Half of a drone's six rotors turn anticlockwise seen from above, each with two folding blades, which makes 150 blades a year. A blade swings on a 9.8 mm post, 19 mm from the motor's shaft, in a gap of 8.6 mm that it shares with a wave spring washer of 10.4 x 15 x 0.2 mm, 1.2 mm high when free; folded by 90° either way, it comes to rest against hub ribs 5 mm high that end 15 mm short of the post's axis. The pair must lift 27 N at 7,400 rpm for 0.56 N m in hover, and 49 N at 10,000 rpm for 1.02 N m at most, in damp, dusty air, with neighbouring shafts 567 mm away.

At 10,000 rpm the outward pull, about 1,500 N, far outweighs the 24.5 N of lift, so the eye comes first. It is 30 mm wide and 4.4 mm thick, with a collar of 15 mm that fills the gap to 8 mm. Across the 10 mm hole that leaves 106 mm², or 14 MPa. The peak at the hole's edge is estimated at 51 MPa, about half of what moist PA6-GF30 bears.

Moulding lays the glass fibres along the blade and repeats its weight, which pays for a tool even at this volume. The mould is gated behind the eye. The thin web matters too, as a thicker root would not fill soundly.

The tip runs at a radius of 172 mm. Pitch falls from 13° to 9° and thickness from 4.1 to 1.8 mm. The blade also rises by 7 mm toward the tip, so that the outward pull cancels the bending by lift.

CAD program (CadQuery, mm):

```python
"""Blade ccw."""

import math
import cadquery as cq

PIVOT_X = 19
PIVOT_D = 10
EYE_R, EYE_WEB, EYE_T, COLLAR_D = 15, 4.4, 8, 15  # a mould fills no thicker root soundly, so the eye is wide and has a collar
BLADE_NECK = [(33, 14.4, -14.4, 4.2, 0, 4), (39, 17, -18, 4.2, 9, 3.4), (56, 16, -34, 4.1, 13, 4.4)]
BLADE_SPAN = [BLADE_NECK[-1], (75, 13.5, -27, 3.6, 13, 4.8), (100, 11, -20, 3, 12, 5.6), (130, 9, -14, 2.5, 11, 7.4), (160, 7.5, -11, 2, 9, 10.1), (172, 6, -10, 1.8, 9, 11.3)]
CAMBER = 0.05  # of the chord


def sin(degrees):
    return math.sin(math.radians(degrees))


def cos(degrees):
    return math.cos(math.radians(degrees))


def foil_point(row, along, up=0):
    """A point of a section: along runs from -1 at the trailing edge to 1 at the leading edge, up from -1 to 1 about the mean line."""
    radius, lead, trail, thick, pitch, height = row
    y, foil = (lead + trail) / 2 + (lead - trail) / 2 * along, min(pitch / 5, 1)
    z = thick / 2 * up * (1 + 0.35 * foil * along) + CAMBER * foil * (lead - trail) * (1 - along ** 2)
    return radius - PIVOT_X, y, height + z + y * math.tan(math.radians(pitch))


def blade_section(row):
    """A cambered aerofoil with a blunt trailing edge; the section at the root is symmetric."""
    points = [cq.Vector(*foil_point(row, cos(22.5 * k), sin(22.5 * k))) for k in range(16)]
    return cq.Wire.assembleEdges([cq.Edge.makeSpline(points, periodic=True, parameters=list(range(17)))])


def make_blade_ccw():
    """Glass-filled nylon; the origin is the foot of its pivot. Blades are weighed and paired to 0.05 g.

    At full speed it pulls with 1500 N: 14 MPa across the eye and 51 MPa at the edge of its hole (28 in hover), where moist nylon bears 110."""
    neck = cq.Solid.makeLoft([blade_section(row) for row in BLADE_NECK], True)
    span = cq.Solid.makeLoft([blade_section(row) for row in BLADE_SPAN])
    eye = (
        cq.Workplane("XY", origin=(0, 0, (EYE_T - EYE_WEB) / 2))
        .moveTo(0, -EYE_R)
        .lineTo(EYE_R, -EYE_R)
        .lineTo(EYE_R, EYE_R)
        .lineTo(0, EYE_R)
        .threePointArc((-EYE_R, 0), (0, -EYE_R))
        .close()
        .extrude(EYE_WEB)
    )
    collar = cq.Workplane("XY").circle(COLLAR_D / 2).extrude(EYE_T)
    pivot = cq.Workplane("XY").circle(PIVOT_D / 2).extrude(EYE_T)
    return cq.Workplane(obj=neck).union(cq.Workplane(obj=span)).union(eye).union(collar).cut(pivot)


result = make_blade_ccw()
```
